A Sun and star sensor looks out from the side of a spacecraft, and light scattered by the white hull behind it would blind it. Design the screen around it. Two a year.

Datum: the sensor's axis, x across and y up, in mm. The screen must be at least 850 wide, and reach 180 above and 450 below the axis at the middle.

Neighbours:
- Behind: the sensor's mount, a 180 flange with an 84 bore and six M6 threads on a 152 circle, the first on the x axis.
- Behind: two struts with M6 threads at (±200, -210).
- In front: a star head with an M24 neck at (272, 20).
- Flat against your back: an upper screen, met by 4 mm rivets at (±190, 190) and (±235, 190), and a lower one at (±70, -430) and (±200, -430).

Launch shakes it at 10 g. Fitters handle its edges.

This is a large, lightly loaded plate, so stiffness matters more than strength. I use 2 mm aluminium 5052, which folds without cracking, painted black to swallow stray light.

The outline is seven-sided, 950 mm wide and 715 mm tall, from 200 mm above the axis to a point 515 mm below it. Four edges, the upright and the upper sloping ones, are folded back with an 18 mm lip behind a 3 mm bend. They make the sheet 23 mm deep at its sides and bring the width to 960 mm. The top and the lower edges stay flat, because the neighbouring screens lie against them.

Laser cutting makes outline and holes in one go, with no tooling for two a year. The central hole is 90 mm, 3 mm clear of the mount's bore all round. The screw holes are 6.6 mm, the rivet holes 4.2 mm and the star head's hole 24.5 mm. Exposed edges are deburred by hand before painting.

The part in CadQuery (millimetres):

```python
"""Glare shield."""

import math
import cadquery as cq

CLEAR = {3: 3.4, 4: 4.5, 5: 5.5, 6: 6.6, 8: 9, 12: 13.5, 24: 24.5}  # ISO 273 medium, except 24, which is a closer hole for the M24 necks
NECK = 24  # M24 x 1.5, the neck of all that passes through a wall

RIVET_D = 4
PLATE_T, PLATE_BEND, PLATE_LIP, LIP_INSET = 2, 3, 18, 8
HEAD_Z = 2270
SHIELD_OUTLINE = [(0, -515), (475, -365), (475, -95), (275, 200), (-275, 200), (-475, -95), (-475, -365)]
SHIELD_LIPS = (1, 2, 4, 5)  # edges that are folded back
MOUNT_BORE = 84
BAFFLE = (272, 20)
HOOD_RIVETS = [(x, 190) for x in (-235, -190, 190, 235)]
SCREEN_RIVETS = [(x, -430) for x in (-200, -70, 70, 200)]
STRUT_Y = 200
SHIELD_STRUTS = [(side * STRUT_Y, 2060 - HEAD_Z) for side in (1, -1)]


def lip(outline, k):
    """The rim that is folded back from this edge of a plate."""
    a, b = cq.Vector(outline[k]), cq.Vector(outline[(k + 1) % len(outline)])
    along = (b - a).normalized()
    outward = along.cross(cq.Vector(0, 0, 1))
    inner, outer = PLATE_BEND, PLATE_BEND + PLATE_T
    half = math.sqrt(0.5)
    return (
        cq.Workplane(cq.Plane(origin=b - along * LIP_INSET, xDir=outward, normal=along * -1))
        .moveTo(0, 0)
        .threePointArc((inner * half, inner * half - PLATE_BEND), (inner, -PLATE_BEND))
        .lineTo(inner, -PLATE_BEND - PLATE_LIP)
        .lineTo(outer, -PLATE_BEND - PLATE_LIP)
        .lineTo(outer, -PLATE_BEND)
        .threePointArc((outer * half, outer * half - PLATE_BEND), (0, PLATE_T))
        .close()
        .extrude((b - a).Length - 2 * LIP_INSET)
    )


shield = (
    cq.Workplane("XY")
    .polyline(SHIELD_OUTLINE)
    .close()
    .pushPoints([(0, 0)])
    .circle(MOUNT_BORE / 2 + 3)
    .pushPoints([BAFFLE])
    .circle(CLEAR[NECK] / 2)
    .polarArray(76, 0, 360, 6)
    .circle(CLEAR[6] / 2)
    .pushPoints(SHIELD_STRUTS)
    .circle(CLEAR[6] / 2)
    .pushPoints(SCREEN_RIVETS + HOOD_RIVETS)
    .circle(RIVET_D / 2 + 0.1)
    .extrude(PLATE_T)
)
for k in SHIELD_LIPS:
    shield = shield.union(lip(SHIELD_OUTLINE, k))

result = shield
```
